Design the roof of a welded mist-collector cabinet, 838 x 1,524 mm over its 2 mm steel walls, which carries a blower whose motor, base and wheel alone weigh 84 kg and run at 57.5 Hz. From the centre of the plan, the blower's neck has a 384 mm bore and a 480 mm flange with eight M10 bolts on a 440 mm circle, the first 22.5° off the long axis; a hand guard hangs below on four M6 studs on the same circle, on the axes, and four 60 mm channels cross underneath at 270 and 520 mm to each side. Suction of 2.3 kPa adds 2.9 kN, and four lifting brackets for a 500 kg machine are welded at the ends, to a plane 4 mm outside the walls. No air may leak in; 120 are made a year.

This sheet closes the cabinet, carries the blower and passes on part of the lifting load. I make it as a shallow tray of mild steel, laser cut and folded, with its corners welded. At 3 mm it is (3/2)³ = 3.4 times as stiff in bending as the walls' 2 mm, which matters under a running motor.

The tray measures 846 x 1,532 mm outside. Its 27 mm lip hangs over the walls with 1 mm of play on each side, and the 3 mm radius inside the fold centres it on their top edges. The lip can then be welded all round from outside. Its outer face lies 1 + 3 = 4 mm out, where the brackets need it.

The opening matches the neck's 384 mm bore. Eight 12.6 mm holes take M10 weld nuts underneath, so the blower is bolted from above. Four 6 mm holes between them take pressed studs for the guard.

The part in CadQuery (millimetres):

```python
"""Roof, drawn upside down: its top face is z = 0 and the lip points to +Z. The origin is the centre of the plan."""

import cadquery as cq

WIDTH = 838
LENGTH = 1524  # two filter bays
ROOF_T = 3
ROOF_LIP = 27
FIT_UP = 1  # gap at each side of a part that is welded between two walls, or over them
CORNER_GAP = 0.2
GUARD_STUDS = 4
SCROLL_T = 3
RING_CIRCLE = 440
RING_BOLTS = 8
SPOOL_D = 390
STUD_HOLE = 6
WELD_NUT_HOLE = 12.6


def folded(plane, w, h, t):
    """The section of a sheet with both sides folded up. Inside radii are one thickness."""
    return (
        cq.Workplane(plane)
        .moveTo(-w / 2, h)
        .lineTo(-w / 2, 2 * t)
        .tangentArcPoint((2 * t, -2 * t))
        .lineTo(w / 2 - 2 * t, 0)
        .tangentArcPoint((2 * t, 2 * t))
        .lineTo(w / 2, h)
        .lineTo(w / 2 - t, h)
        .lineTo(w / 2 - t, 2 * t)
        .tangentArcPoint((-t, -t))
        .lineTo(-w / 2 + 2 * t, t)
        .tangentArcPoint((-t, t))
        .lineTo(-w / 2 + t, h)
        .close()
    )


def tray(w, l, h, t):
    """A floor on z = 0 with four folded sides; those across y close the corners."""
    above_bend = cq.Workplane("XY", origin=(0, 0, 2 * t))
    ends = above_bend.rarray(1, l - t, 1, 2).rect(w, t).extrude(h - 2 * t)
    sides = above_bend.rarray(w - t, 1, 2, 1).rect(t, l - 2 * (t + CORNER_GAP)).extrude(h - 2 * t)
    return (
        folded("XZ", w, h, t)
        .extrude(l / 2 - 2 * t, both=True)
        .union(folded("YZ", l, h, t).extrude(w / 2 - 2 * t, both=True))
        .union(ends)
        .union(sides)
    )


floor = cq.Workplane("XY")
opening = floor.circle(SPOOL_D / 2 - SCROLL_T).extrude(ROOF_T)
weld_nut_holes = (
    floor.polarArray(RING_CIRCLE / 2, 180 / RING_BOLTS, 360, RING_BOLTS)
    .circle(WELD_NUT_HOLE / 2)
    .extrude(ROOF_T)
)
stud_holes = (
    floor.polarArray(RING_CIRCLE / 2, 0, 360, GUARD_STUDS)
    .circle(STUD_HOLE / 2)
    .extrude(ROOF_T)
)

result = (
    tray(WIDTH + 2 * (FIT_UP + ROOF_T), LENGTH + 2 * (FIT_UP + ROOF_T), ROOF_LIP, ROOF_T)
    .cut(opening)
    .cut(weld_nut_holes)
    .cut(stud_holes)
)
```
